Four flat cables, 12 × 2.5 mm, cross a robot joint that turns ±190°. They unwind from a turning spool, bend back in a U and lie against the inside of this fixed part, then leave it under a clamp.

- Datum: the joint's axis, and the front of the spool; z rearward, angles from the clamp, anticlockwise as seen from the rear.
- The spool is 146 mm across from z 7 to 69, and 70 mm across beyond. The cables' U needs a bore of 148 mm.
- Cable middles: z 15.5, 30.5, 45.5 and 60.5.
- The cables leave the bore about 26° from the clamp.
- The clamp is a steel bar, 76 × 8 × 4 mm, along the axis, with 2.9 × 9.5 mm tapping screws at z 3.5 and 72.5.
- The housing has M4 threads at z −7, radius 83 mm, at 43°, 118° and 208°.
- Room: radius 84 mm, and 90 mm at the threads and the clamp.
- The cables must not chafe. 400 a year.

Cables roll and rub on the bore all their life, so the drum is acetal, which is smooth and needs no grease. It is a ring, turned first and then milled.

The bore is 148 mm and the outside 157.4 mm, from z −7 to 76. Four grooves round the outside, 13 mm wide, keep each cable in its lane. They are 2.2 mm deep. The cables are 2.5 mm thick, so the clamp bar pinches each by 0.3 mm before it meets the drum.

Beside the clamp, four milled slits, 12.8 mm wide, let the cables pass from the bore to the outside at a shallow angle. Each cable bends by about 20° over the end beside the clamp, where a sharp edge would chafe it. So this end has a 5 mm round in the groove floor, twice the cable's thickness, and the far end has the same in the bore. Both ends are straight across, since over a half-round end the flat cable would bear on its two edges only. An end mill would leave half-round ends, so a 30 mm disc cutter mills the slits, from outside the drum and from inside, with its shank parallel to the drum's axis. The long edges and the thin tips of the ends are broken by hand.

The bar's screws have 2.3 mm pilot holes through the wall. Their tips may come out inside, but at z 3.5 and 72.5 the spool is only 70 mm across, so nothing touches them.

The 6 mm foot flange is milled away except for three ears with 4.5 mm holes, to stay within the room.

The model, in build123d:

```python
"""Drum."""

import math
from collections import namedtuple
from build123d import *

Round = namedtuple("Round", "u v r")  # in an outline: an arc about this centre; (u, v, r) is a corner with that radius
Cut = namedtuple("Cut", "kind way level at d depth more", defaults=(0, 0, 0))  # a machined feature, cut from the side `way`; see cutter()


def polar(r, angle, centre=(0, 0)):
    return (centre[0] + r * math.cos(math.radians(angle)), centre[1] + r * math.sin(math.radians(angle)))


def swung(points, angle, centre=(0, 0)):
    """Points turned about the origin, then moved to centre."""
    c, s = math.cos(math.radians(angle)), math.sin(math.radians(angle))
    moved = [(centre[0] + c * p[0] - s * p[1], centre[1] + s * p[0] + c * p[1], *p[2:]) for p in points]
    return [Round(*q) if isinstance(p, Round) else q for p, q in zip(points, moved)]


def flipped(points):
    """A pattern as seen from its other side."""
    return [(u, -v) for u, v in points]


LEAD_IN = 1
PITCH = {3: 0.5, 4: 0.7, 5: 0.8, 6: 1, 8: 1.25, 10: 1.5, 12: 1.75}  # ISO 261 coarse
TAP_DRILL = {3: 2.5, 4: 3.3, 5: 4.2, 6: 5, 8: 6.8, 10: 8.5, 12: 10.2}
CLEAR = {3: 3.4, 4: 4.5, 5: 5.5, 6: 6.6, 8: 9, 10: 11, 12: 13.5}  # ISO 273 medium
PLATE = 5
RIBBON = 2.5
J4_OUTPUT = -235
J4_MOTOR_FACE = -144
LINER_LIP = 3
LINER_LENGTH = 96
DRUM_R = 74
DRUM_WALL = 2.5
LANE = 13
LANE_WALL = 2
SPOOL_LUG = 7
DRUM_CLAMP = 128
SPOOL_FRONT, DRUM_FOOT = J4_OUTPUT - LINER_LIP + LINER_LENGTH, J4_MOTOR_FACE - PLATE
SPOOL_LENGTH = 2 * SPOOL_LUG + 4 * LANE + 5 * LANE_WALL
LANES = [SPOOL_LUG + LANE_WALL + LANE / 2 + k * (LANE + LANE_WALL) for k in range(4)]  # from the spool's front
DRUM_EARS, DRUM_EAR, DRUM_EAR_D = [polar(83, a) for a in (10, 85, 280)], 6, 11
DRUM_SLIT, SLIT_WIDTH, SLIT_ROUND = (3.5, 37), LANE - 0.2, 2 * RIBBON  # the angles at which a slit's rounds leave the groove floor and the bore; its width; the radius of both rounds
BAR, BAR_GAP, DRUM_PAD_R = (8, 4), RIBBON - 0.3, DRUM_R + DRUM_WALL  # the clamp is a steel bar, screwed down across the grooves, which are shallower than the cables are thick
BAR_HOLES = [(side * (SPOOL_LENGTH - SPOOL_LUG) / 2, 0) for side in (-1, 1)]
TAPPING_LENGTH = 9.5
TAPPING_PILOT = 2.3
Turning = namedtuple("Turning", "outside inside cuts grooves", defaults=((), (), ()))
Groove = namedtuple("Groove", "d root level width")
# A slit in x and y: its end beside the clamp, then its far end. The 0.03 makes each round cross the floor or the bore, not just touch it. The other edges are broken by hand
SLIT_OUTLINE = (swung([(DRUM_PAD_R + 8, -1), (DRUM_PAD_R + 0.03, -1), (DRUM_PAD_R + 0.03, 2, SLIT_ROUND), (DRUM_PAD_R - 8, 10)], DRUM_SLIT[0])
                + swung([(DRUM_R - 8, 1), (DRUM_R - 0.03, 1), (DRUM_R - 0.03, -2, SLIT_ROUND), (DRUM_R + 10, -12)], DRUM_SLIT[1]))
DRUM_SLITS = [Cut("notch", "+Z", z - SLIT_WIDTH / 2, SLIT_OUTLINE, depth=SLIT_WIDTH) for z in LANES]
bar_pilots = lambda r: Cut("hole", "+X", r + BAR_GAP, swung([(0, x) for x, _ in BAR_HOLES], 0, (0, SPOOL_LENGTH / 2)), TAPPING_PILOT, TAPPING_LENGTH - BAR[1] + 1.5)
DRUM_D = 2 * (DRUM_PAD_R + BAR_GAP)
DRUM_START = DRUM_FOOT - SPOOL_FRONT
DRUM_HOLES = swung(flipped(DRUM_EARS), DRUM_CLAMP)
DRUM_FLANGE_D = 2 * math.hypot(*DRUM_EARS[0]) + DRUM_EAR_D + 1
DRUM = Turning([(DRUM_FLANGE_D, DRUM_START), (DRUM_FLANGE_D, DRUM_START + DRUM_EAR), (DRUM_D, DRUM_START + DRUM_EAR), (DRUM_D, SPOOL_LENGTH)], [(2 * DRUM_R, DRUM_START), (2 * DRUM_R, SPOOL_LENGTH - 1), (2 * DRUM_R + 2, SPOOL_LENGTH)],
               [*DRUM_SLITS, bar_pilots(DRUM_PAD_R), Cut("hole", "-Z", DRUM_START, DRUM_HOLES, CLEAR[4], DRUM_EAR + 0.5)], [Groove(DRUM_D, 2 * DRUM_PAD_R, z, LANE) for z in LANES[::-1]])
DRUM_OUTLINE = [p for at in DRUM_HOLES[::-1] for p in (Round(*at, DRUM_EAR_D / 2), Round(0, 0, DRUM_D / 2 + 0.3))]


def spot(axis, level, p=(0, 0)):
    """The point (u, v) of the plane square to an axis: u, v are y, z for X; x, z for Y; x, y for Z."""
    return Vector({"X": (level, p[0], p[1]), "Y": (p[0], level, p[1]), "Z": (p[0], p[1], level)}[axis[-1]])


def unit(way):
    return spot(way, -1 if way[0] == "-" else 1)


def corners(points, inset=0):
    """An outline as (start, middle or None, end) of each corner's arc, anticlockwise."""
    if sum(a[0] * b[1] - a[1] * b[0] for a, b in zip(points, points[1:] + points[:1])) < 0:
        points = points[::-1]
    lines = []
    for a, b in zip(points, points[1:] + points[:1]):
        ra, rb = (p.r if isinstance(p, Round) else 0 for p in (a, b))
        span = complex(b[0] - a[0], b[1] - a[1])
        lean = -math.asin((rb - ra) / abs(span))
        along = span / abs(span) * complex(math.cos(lean), math.sin(lean))
        lines.append((complex(a[0], a[1]) - 1j * along * (ra - inset), along))
    arcs = []
    for p, (p0, d0), (p1, d1) in zip(points, lines[-1:] + lines[:-1], lines):
        bend = math.atan2((d1 / d0).imag, (d1 / d0).real)
        if isinstance(p, Round):
            centre, r, bend = complex(p.u, p.v), p.r - inset, bend % math.tau
        else:
            tip = p0 + d0 * ((p1 - p0) / d1).imag / (d0 / d1).imag
            if len(p) < 3 or not p[2]:
                arcs.append((tip, None, tip))
                continue
            r = max(p[2] - inset, min(p[2], 3)) if bend > 0 else -p[2] - inset
            centre = tip - d0 * r * math.tan(bend / 2) + 1j * d0 * r
        arcs.append(tuple(centre - 1j * r * d0 * complex(math.cos(t), math.sin(t)) for t in (0, bend / 2, bend)))
    return arcs


def sketch(points, place, inset=0):
    arcs, edges = corners(points, inset), []
    at = lambda c: place((c.real, c.imag))
    for (a, middle, b), following in zip(arcs, arcs[1:] + arcs[:1]):
        if middle is not None:
            edges.append(Edge.make_three_point_arc(at(a), at(middle), at(b)))
        if abs(following[0] - b) > 1e-6:
            edges.append(Edge.make_line(at(b), at(following[0])))
    return Face(Wire(edges))


def prism(axis, points, start, end, inset=0, edge=(0, 0)):
    """An outline extruded along an axis; edge: the fillets at its start and its end."""
    face = sketch(points, lambda p: spot(axis, start, p), inset)
    solid = extrude(face, abs(end - start), spot(axis, end - start).normalized(), mode=Mode.PRIVATE).solid()
    for level, r in zip((start, end), edge):
        if r:
            solid = solid.fillet(r, [e for e in solid.edges() if all(abs((e @ t).dot(unit(axis)) - level) < 1e-4 for t in (0, 0.5, 1))])
    return solid


def turned(points, axis="Z", centre=(0, 0)):
    """A profile of (radius, level) revolved about an axis."""
    face = sketch(points, lambda p: spot(axis, p[1], polar(p[0], -90, centre)))
    return revolve(face, Axis(spot(axis, 0, centre), unit(axis)), mode=Mode.PRIVATE).solid()


def rod(d, start, end, axis="Z", centre=(0, 0), bore=0):
    return turned([(bore / 2, start), (d / 2, start), (d / 2, end), (bore / 2, end)], axis, centre)


def cutter(cut, point=20):
    """What a machined feature takes away, as a profile of (radius, height above its level).
    seat, bore, sunk: a round floor at level, cleared `depth` above it; a seat or bore has a lead-in at the height `more`.
    hole, ream, pin (reamed in a jig): from level `depth` down; tap: the same, threaded, and drilled to `more` (else 4 pitches deeper). point: the slope of the drill's point."""
    r = cut.d / 2
    if cut.kind in ("seat", "bore") and cut.more:
        return [(0, 0), (r, 0), (r, cut.more - LEAD_IN), (r + LEAD_IN, cut.more), (r + LEAD_IN, cut.more + 0.01), (0, cut.more + 0.01)]
    if cut.kind in ("seat", "bore", "sunk"):
        return [(0, 0), (r, 0), (r, cut.depth), (0, cut.depth)]
    core, deep = (TAP_DRILL[cut.d] / 2, cut.more or cut.depth + 4 * PITCH[cut.d]) if cut.kind == "tap" else (r - 0.1, cut.depth + 2) if cut.kind == "ream" else (r, cut.depth)
    steps = [(core, -cut.depth), (r, -cut.depth)] if deep > cut.depth else []
    return [(0, -deep - core * math.tan(math.radians(point))), (core if steps else r, -deep), *steps, (r, 0.01), (0, 0.01)]


def machine(cuts):
    """Takes the machined features off the part being built. face, notch: all beyond level, inside the outline `at`, which is widened by `more`."""
    for cut in cuts:
        side = -1 if cut.way[0] == "-" else 1
        if cut.kind in ("face", "notch"):
            add(prism(cut.way, cut.at, cut.level, cut.level + side * cut.depth, -cut.more), mode=Mode.SUBTRACT)
        else:
            add([turned([(r, cut.level + side * h) for r, h in cutter(cut)], cut.way[-1], p) for p in cut.at], mode=Mode.SUBTRACT)


def blank(turning):
    """A turned piece as it leaves the lathe."""
    inside = turning.inside or [(0, turning.outside[0][1]), (0, turning.outside[-1][1])]
    solid = turned([(d / 2, z) for d, z in (*turning.outside, *inside[::-1])])
    for g in turning.grooves:
        solid -= rod(g.d + 1, g.level - g.width / 2, g.level + g.width / 2, bore=g.root)
    return solid


def lathe_piece(turning):
    with BuildPart() as p:
        add(blank(turning))
        machine(turning.cuts)
    return p.part


with BuildPart() as p:
    add(lathe_piece(DRUM))
    add(prism("Z", DRUM_OUTLINE, DRUM_START, SPOOL_LENGTH), mode=Mode.INTERSECT)

result = p.part
```
